A robot's water monitor turns on this fixed hollow post, through which 80 L/s pass. Build rate: 60 a year.

Heights in mm from the supporting flange's face:
- Flange bore 82.5, from −2.4 to −9, centres the post.
- A base ring, bore 94.2, holds it from 0 to 20. A stop fin stands against it from 20 to 52, 52 from the axis.
- Turning drum: bore 104.6, with a 99 × 3 dust O-ring at 67.
- Ball bearing 90 × 140 × 24, from 76 to 100.
- Fixed worm wheel, bore 90, from 100 to 168, with a 6 × 6 × 32 key centred at 146 and a 90 mm circlip above.
- Ball bearing 85 × 110 × 13, from 175 to 188.
- Water seal: O-ring in an 85.2 bore at 197. The housing's water space begins at 206.

Loads: 12 bar, which lifts the monitor with 6.8 kN; recoil of 3.8 kN sideways at 258; 98 N m on the wheel.

Drum, bearings and worm wheel slide on from above, so the diameters step down upward: 104, 90, then 85 mm. All seats are turned about one axis from stainless 304 hollow bar, since the bore is always wet and the base is welded.

The bore is 74 mm, where 80 L/s run at 18.6 m/s. A larger one would thin the wall, which is only 4.5 mm thick under the key seat. The 94 mm weld seat sees 3.8 kN × 238 mm = 0.90 kN m, about 18 MPa.

An 82 mm pilot enters the flange. The 104 mm neck has the dust seal's groove and a shoulder for the lower bearing. Uplift passes through bearing and wheel to the circlip, in a groove 86.5 mm across. Above the bearing seat the wheel's length is slightly undersize, so bearing and wheel slide on. The top tapers to lead into the water seal and ends at 205, 1 mm below the water space.

CAD program (build123d, mm):

```python
"""Spigot. z counts up from the ground: the supporting flange's face, the brief's zero, is at 552 (FLANGE_Z)."""

from build123d import *

PLAY = 0.2  # taken off the upper bearing's bore to give the diameter inside the water seal
RUN = 0.05
PRESS = 0.01
CIRCLIP = {20: (19, 1.2), 30: (28.6, 1.5), 90: (86.5, 3)}  # DIN 471: groove diameter, ring thickness
PLINTH_Z = 556
FLANGE_Z = PLINTH_Z - 4
BASE_T = 20
FLANGE_BORE = 82.5
SPIGOT_D = 90
SPIGOT_BORE = 74
SPIGOT_NECK = 104
SPIGOT_TOP = 757
DUST_SEAL_Z = 619
SLEW_BRG_W = 24
SLEW_BRG_Z = 628
NECK_BRG_D = 85
NECK_BRG_W = 13
NECK_BRG_Z = 727
SWIVEL_D = NECK_BRG_D - PLAY
GROOVE_W = 4
BODY_Z = SLEW_BRG_Z + SLEW_BRG_W
GALLERY_Z = NECK_BRG_Z + NECK_BRG_W
GEAR_W = 16
WORM_Z = 712
SLEW_KEY = (6, 6, 32, 3.5)
CUT = Mode.SUBTRACT


def groove(d, root, start, end):
    return [(d, start), (root, start), (root, end), (d, end)]


def seal_groove(d, root, z):
    return groove(d, root, z - GROOVE_W / 2, z + GROOVE_W / 2)


def clip_groove(d, start, under=0.0):
    return groove(d - under, CIRCLIP[d][0], start, start + CIRCLIP[d][1] + 0.1)


PILOT_D, SPIGOT_FOOT, SPIGOT_WELD_D = FLANGE_BORE - 0.5, FLANGE_Z - 6, 94
WHEEL_TOP = WORM_Z + GEAR_W / 2
SPIGOT_SEAT = SPIGOT_D - 2 * PRESS
SPIGOT_SLIP = SPIGOT_D - 2 * RUN
NECK_SEAT = NECK_BRG_D - 2 * PRESS
SPIGOT_SECTION = [(SPIGOT_BORE, SPIGOT_FOOT, 2.5), (PILOT_D, SPIGOT_FOOT, 0.5), (PILOT_D, FLANGE_Z), (SPIGOT_WELD_D, FLANGE_Z, 1), (SPIGOT_WELD_D, FLANGE_Z + BASE_T),
                  (SPIGOT_NECK, FLANGE_Z + BASE_T), *seal_groove(SPIGOT_NECK, SPIGOT_NECK - 4.4, DUST_SEAL_Z), (SPIGOT_NECK, SLEW_BRG_Z, 0.5), (SPIGOT_SEAT, SLEW_BRG_Z),
                  (SPIGOT_SEAT, BODY_Z), (SPIGOT_SLIP, BODY_Z + 4), *clip_groove(SPIGOT_D, WHEEL_TOP, 2 * RUN), (SPIGOT_SLIP, NECK_BRG_Z - 0.5, 0.5), (NECK_SEAT, NECK_BRG_Z - 0.5),
                  (NECK_SEAT, GALLERY_Z), (SWIVEL_D, GALLERY_Z + 2), (SWIVEL_D, SPIGOT_TOP - 4), (SWIVEL_D - 2.2, SPIGOT_TOP), (SPIGOT_BORE, SPIGOT_TOP, 2)]


def chamfered(section):
    """The (radius, z) corners of a half section, with its chamfers worked in."""
    points, out = [Vector(p[0] / 2, p[1]) for p in section], []
    for k, (p, given) in enumerate(zip(points, section)):
        near = (points[k - 1], points[(k + 1) % len(points)])
        out += [p + (q - p).normalized() * given[2] for q in near] if len(given) > 2 else [p]
    return [(p.X, p.Y) for p in out]


def outline(points, radius=0, plane=Plane.XY):
    """A closed sketch through points, with round corners."""
    turning = sum(a[0] * b[1] - a[1] * b[0] for a, b in zip(points, [*points[1:], points[0]]))
    with BuildSketch(plane) as sketch:
        Polygon(*(points if turning > 0 else points[::-1]), align=None)
        if radius:
            fillet(sketch.vertices(), radius)
    return sketch.sketch


def turn(section, mode=Mode.ADD):
    """Revolves a half section about z."""
    revolve(outline(chamfered(section), plane=Plane.XZ), Axis.Z, mode=mode)


def key_seat(key, d, z, side=1):
    """A closed seat for a parallel key in the +x or -x side of a shaft."""
    width, _, length, depth = key
    with BuildSketch(Plane.YZ.offset(side * (d / 2 - depth))) as slot:
        with Locations((0, z)):
            SlotOverall(length, width, rotation=90)
    extrude(slot.sketch, side * (depth + 1), mode=CUT)


SLEW_KEY_Z = WORM_Z - 14

with BuildPart() as spigot:
    turn(SPIGOT_SECTION)
    key_seat(SLEW_KEY, SPIGOT_D, SLEW_KEY_Z)

result = spigot.part
```
